- Keeps two ball bearings apart on a 12 mm shaft in a robot's wrist.
- Datum: the inner face of the first bearing. In the housing, a land 15.45 mm long separates the outer rings; its bore is 24 mm.
- The bearings are 6001, with inner rings about 17 mm across at their faces. Their outer rings and seals must not be touched.
- The second bearing is pressed on against this part, with up to 2 kN. None of that force may pass through the balls.
- Afterwards the part turns with the shaft at up to 4,600 rpm, in grease.
- One per robot, 400 robots a year.

If the spacer were shorter than the land, pressing on the second bearing would pull the inner rings together and load the balls. I make it 15.5 mm long, 0.05 mm more than the land. The inner rings then meet the spacer first, and the bearings keep a trace of end play in place of a preload. This holds only while the errors of the two lengths together stay under 0.05 mm, and a general tolerance of ±0.1 mm would already use that up. So I hold the spacer to ±0.02 mm, and ask the housing's designer to hold the land to ±0.02 mm as well, which leaves at least 0.01 mm.

The bore is 12.1 mm, so it slides over the shaft without a fit to grind. The outside is 16 mm: it bears on the inner rings alone and clears the land by 4 mm all round.

With 0.3 mm chamfers on the outer edges, and as much at the bores of the bearings, each end has about 62 mm² of contact. At 2 kN that is 32 MPa, so plain C45 needs no hardening. It is turned from bar and faced to length, the one dimension that matters. Oil is enough against rust until it is in grease.

The part in FreeCAD (millimetres):

```python
"""Shaft spacer."""

import FreeCAD as App
import Part
from FreeCAD import Vector

MITRE_BACK = 34
MITRE_SHIM = (12.1, 18, 0.5)  # DIN 988, behind each mitre gear; its thickness is picked to set the mesh
SHAFT_BEARING = (12, 28, 8)
SHAFT_SEAL = (16, 30, 7)
TRUNNION_END = 66
SHAFT_BEARINGS_Y = (MITRE_BACK + MITRE_SHIM[2], TRUNNION_END - SHAFT_BEARING[2])
SHAFT_SPACER_Y = SHAFT_BEARINGS_Y[0] + SHAFT_BEARING[2]


def turned(section):
    """A solid of revolution about z, from corners (radius, z)."""
    points = [Vector(r, 0, z) for r, z in section]
    face = Part.Face(Part.makePolygon(points + points[:1]))
    return face.revolve(Vector(0, 0, 0), Vector(0, 0, 1), 360)


def tube(bore_d, outer_d, length, lead):
    a, b = bore_d / 2, outer_d / 2
    return [(a, 0), (b - lead, 0), (b, lead), (b, length - lead), (b - lead, length), (a, length)]


SHAFT_SPACER = tube(SHAFT_BEARING[0] + 0.1, SHAFT_SEAL[0], SHAFT_BEARINGS_Y[1] - SHAFT_SPACER_Y, 0.3)  # its length is held to 0.02 each way, so that it stays longer than the land

result = turned(SHAFT_SPACER)
Part.show(result)
```
